- Carries a ball screw's thrust from the shaft's shoulder to the inner ring of its first bearing.
- Shaft: 8 mm journal; the shoulder is 12 mm across, but two ball grooves run out through it down to about 10 mm.
- Bearing: 8 bore, 22 outside; its inner ring's face reaches 12.5 mm across, its outer ring starts at 18 mm.
- Distance from shoulder to inner ring: 3.5 mm.
- A fixed cover surrounds the place with a 17 mm bore. Dust from the carriage side should not get through to the bearing.
- Clamped by a locknut; 540 N thrust either way, 3,000 rpm.
- 1,200 a year.

A shoulder broken by grooves would press unevenly on a thin inner ring. A solid steel ring between them spreads the force, provided its faces are parallel; so C45 bar is turned and reamed, and both clamping faces are ground.

The bore is 8.02, a close slip fit on the journal, with 0.3 chamfers at each end.

On the bearing side a nose 12 across and 0.5 high touches only the inner ring. The rest of the face stands back from the outer ring and cage, which do not turn with it.

The rim is 16.5 across. In the 17 bore that leaves 0.25 all round, a narrow gap that slows dust without rubbing at 3,000 rpm. It is no true seal, so fine dust remains a risk in a dirty hall.

The model, in FreeCAD:

```python
"""Collar. The nose bears on an inner ring; the rim runs in the cover as a gap seal."""

import FreeCAD as App
import Part
from FreeCAD import Vector

LEAD_IN = 0.3
COLLAR_D, COLLAR_L, COLLAR_NOSE_D, COLLAR_NOSE_L, COLLAR_BORE = 16.5, 3.5, 12, 0.5, 8.02


def turned(*corners):
    """A solid of revolution about z from its (radius, z) corners."""
    points = [Vector(r, 0, z) for r, z in corners]
    outline = Part.Face(Part.makePolygon(points + points[:1]))
    return outline.revolve(Vector(0, 0, 0), Vector(0, 0, 1), 360)


collar = turned((COLLAR_BORE / 2 + LEAD_IN, 0), (COLLAR_NOSE_D / 2, 0), (COLLAR_NOSE_D / 2, COLLAR_NOSE_L), (COLLAR_D / 2, COLLAR_NOSE_L),
                (COLLAR_D / 2, COLLAR_L - LEAD_IN), (COLLAR_D / 2 - LEAD_IN, COLLAR_L), (COLLAR_BORE / 2 + LEAD_IN, COLLAR_L),
                (COLLAR_BORE / 2, COLLAR_L - LEAD_IN), (COLLAR_BORE / 2, LEAD_IN))

result = collar
Part.show(result)
```
